We need the member that ties the two long side rails of a small driverless vehicle's welded steel frame, once at floor level and once under the load deck, at two places along the body.

Measure from the vehicle's centreline. The rails' inner faces are at ±223.4 mm; the rails are 25.4 mm square. A 25.4 mm square post joins each upper member to the lower one, with its axis 80 mm to one side. The lower members lie on the steel floor plate.

Worst case, a rail puts 300 N vertically on the member's end, and only the post holds it up. The frame is welded all round and then powder coated in an oven. Indoor use. 240 a year, one pattern for all four places.

The far rail is the hard case. Its 300 N acts 303 mm from the post's axis, which makes 91 N·m.

Square tube of 25.4 x 1.6 mm has a section modulus of about 1065 mm³, so the stress is 85 MPa. That suits S235, which also welds without preheating. The section matches the rails, so the faces lie flush and the joints need no packing.

The length is 446.8 mm, the full distance between the rails, with square sawn ends. There is nothing to cope or bend.

Once both ends are welded the tube is closed, and air heated in the oven would blow out through the weld. One 3.5 mm hole, 40 mm from an end and through one wall only, lets it out. The tube can be turned so that the hole faces away from whatever lies against it.

The part in CadQuery (millimetres):

```python
"""Cross tube. Its length runs along Z here, though it lies level across the vehicle; z = 0 is the vehicle's centreline."""

import cadquery as cq

SKIN = 1.21
TUBE, TUBE_WALL, TUBE_R, VENT_D, VENT_IN = 25.4, 1.6, 3, 3.5, 40
WIDTH = 500
HALF_W = WIDTH / 2
INSIDE_W = HALF_W - SKIN
RAIL_Y = INSIDE_W - TUBE / 2


def holes(plane, spots, d, depth=12):
    """Round holes that reach so deep to each side of the plane."""
    return plane.pushPoints(spots).circle(d / 2).extrude(depth, both=True)


def tube(length, wall=TUBE_WALL, r=TUBE_R):
    bore = (
        cq.Workplane("XY")
        .box(TUBE - 2 * wall, TUBE - 2 * wall, length)
        .edges("|Z")
        .fillet(r - wall)
    )
    return cq.Workplane("XY").box(TUBE, TUBE, length).edges("|Z").fillet(r).cut(bore)


def vent(length):
    """Lets the air out of a tube that is welded shut."""
    side = cq.Workplane("YZ", origin=(-TUBE / 2, 0, 0))
    return holes(side, [(0, length / 2 - VENT_IN)], VENT_D, 4)


CROSS_TUBE_L = 2 * RAIL_Y - TUBE
length = CROSS_TUBE_L

result = tube(length).cut(vent(length))
```
